On a drone's right flank a video module sits in the open. It needs a weather cover that leaves room for its plugs.

Datum: ground, centreline and payload centre. x is forward, y out to the right, z up.
- Side plate: outer face at y 56.5, with M3 threads at (x, z) (94, 459.5), (94, 398) and (-70, 404).
- Module: 84 × 46 mm, centred at x 25, z 428, reaching y 74.5. Its leads leave the plate at x 91, z 412 and bend back into its front end.
- Arm bracket in front: its slanted flank runs from x 120.4 at y 56.5 to x 144.3 at y 85.
- Hatch edge above: z 472, sloping down from x -50 to z 456 at x -65.
- When folded, an arm passes outside y 96 and a propeller blade below z 380.

No load but air and handling. Rain from above. 100 a year.

Nothing here carries load, so the cover can be a thin shell. PA12, sintered and painted, gives the tapered form without a tool at 100 a year.

The shell has 2 mm walls, which grow to about 4 mm at the slanted rear, and reaches y 85, which leaves 8.5 mm between module and skin. Its bottom is at z 388 and its top at 466.7, inside the room left by blade and hatch. Top, bottom and rear lean inward as they rise from the plate. The front edge runs parallel to the arm bracket's flank with a 0.8 mm gap, so no step shows there.

Three M3 screws go in from outside. Their heads sit deep, 4 mm from the plate, in 7.6 mm wells with 1.5 mm walls. The clamping force therefore passes straight into the plate and doesn't bend the skin.

The two front wells come out on the bevelled edges, where their lip would run out to nothing. A 7 mm notch opens each one cleanly through the bevel.

The part in build123d (millimetres):

```python
"""Right fairing, drawn in place. Here y points to the left, so the part lies at negative y."""

import math
from build123d import *

CLEAR = {2.5: 2.9, 3: 3.4, 4: 4.5, 5: 5.5}
OPEN_ANGLE = 50  # from the long axis
PIVOT_Y = 102
FRONT_X = 156
AXIS_Y = 26
BLOCK_W = 48
SIDE_T = 2
INNER = 54.5
OUTER = INNER + SIDE_T
SKIN = 2
FAIRING_SCREWS = [(94, 459.5), (94, 398), (-70, 404)]
WELL_D, WELL_BOSS = 7.6, 10.6
WELL_NOTCH, WELL_NOTCH_Y = 7, 77.5  # width, and centre of the round inner end, of the notch that opens a front well through the bevel, where its lip would run out to nothing
FAIRING_Y, FAIRING_BOTTOM = 85, 388
SCREW_SEAT, FAIRING_SEAT = OUTER + 2.5, OUTER + 4  # under the heads of the cover screws
Z = Vector(0, 0, 1)


def sin(degrees):
    return math.sin(math.radians(degrees))


def outline(corners, on=Plane.XY):
    """A closed outline: (x, y) is a sharp corner, (x, y, r) a rounded one and ((x, y), r) an eye round a pin. With eyes it runs anticlockwise."""
    eyes = [(Vector(*c[0]), c[1]) if isinstance(c[0], tuple) else (Vector(*c[:2]), 0) for c in corners]
    sides = []
    for (a, ra), (b, rb) in zip(eyes, eyes[1:] + eyes[:1]):
        heading = math.atan2((b - a).Y, (b - a).X) + math.asin((ra - rb) / (b - a).length)
        way = Vector(math.cos(heading), math.sin(heading))
        sides.append([a + way.cross(Z) * ra, b + way.cross(Z) * rb, way])
    for corner, before, after in zip(corners, sides[-1:] + sides, sides):
        if len(corner) == 3:
            back = corner[2] * math.tan(math.radians(before[2].get_angle(after[2])) / 2)
            before[1], after[0] = before[1] - before[2] * back, after[0] + after[2] * back
    with BuildSketch(on) as sketch:
        with BuildLine():
            for (start, end, way), after in zip(sides, sides[1:] + sides[:1]):
                Line(start, end)
                if (after[0] - end).length > 1e-6:
                    TangentArc(end, after[0], tangent=way)
        make_face()
    return sketch.sketch


def rod(d, start, end):
    """A round bar between two points."""
    return Solid.make_cylinder(d / 2, (Vector(end) - Vector(start)).length, Plane(origin=start, z_dir=Vector(end) - Vector(start)))


BLOCK_LOW = AXIS_Y - BLOCK_W / 2


def wedge_x(y, offset=0):
    """Where the bracket's back flank, moved out by offset, crosses y; from the pivot."""
    return (y - PIVOT_Y) / math.tan(math.radians(OPEN_ANGLE)) + (BLOCK_LOW - offset) / sin(OPEN_ANGLE)


def flank(corners, y=0):
    """An outline in the side view, at y."""
    return outline(corners, Plane.XZ.offset(-y))


def screw_seats(places, floor=SCREW_SEAT, head=7):
    """Clearance holes with counterbores in both flanks."""
    return [rod(d, (x, s * start, z), (x, s * 100, z)) for x, z in places for s in (1, -1) for d, start in ((CLEAR[3], INNER), (head, floor))]


side = -1

def section(y, rear, top, low, wall):
    front, slant = FRONT_X + wedge_x(y, 0.8) - 1.3 * wall, (top - 5 - low - 8) * 0.94
    points = [(rear + 2.4 * wall, low + 8 + wall / 2), (rear + 8 + wall, low + wall), (front, low + wall), (front, top - wall), (rear + slant + 9 + wall / 2, top - wall), (rear + slant + wall, top - 5 - wall / 2)]
    return flank(points, side * y)

with BuildPart() as shell:
    for wall, mode in ((0, Mode.ADD), (SKIN, Mode.SUBTRACT)):
        rows = [(OUTER, -104, 466.7, FAIRING_BOTTOM), (70, -98, 466, FAIRING_BOTTOM + 2), (FAIRING_Y - wall, -82, 460.5 + wall / 3, FAIRING_BOTTOM + 10 - wall / 2)]
        loft([section(*row, wall) for row in rows], ruled=True, mode=mode)
        if not wall:
            form = shell.part
    for x, z in FAIRING_SCREWS:
        add(rod(WELL_BOSS, (x, side * OUTER, z), (x, side * FAIRING_Y, z)) & form)
    add(screw_seats(FAIRING_SCREWS, FAIRING_SEAT, WELL_D), mode=Mode.SUBTRACT)
    for (x, z), way in zip(FAIRING_SCREWS, (Z, -Z)):
        with BuildSketch(Plane.XY.offset(z)):
            SlotCenterPoint((x, side * FAIRING_Y), (x, side * WELL_NOTCH_Y), WELL_NOTCH)
        extrude(amount=WELL_BOSS, dir=way, mode=Mode.SUBTRACT)

result = shell.part
```
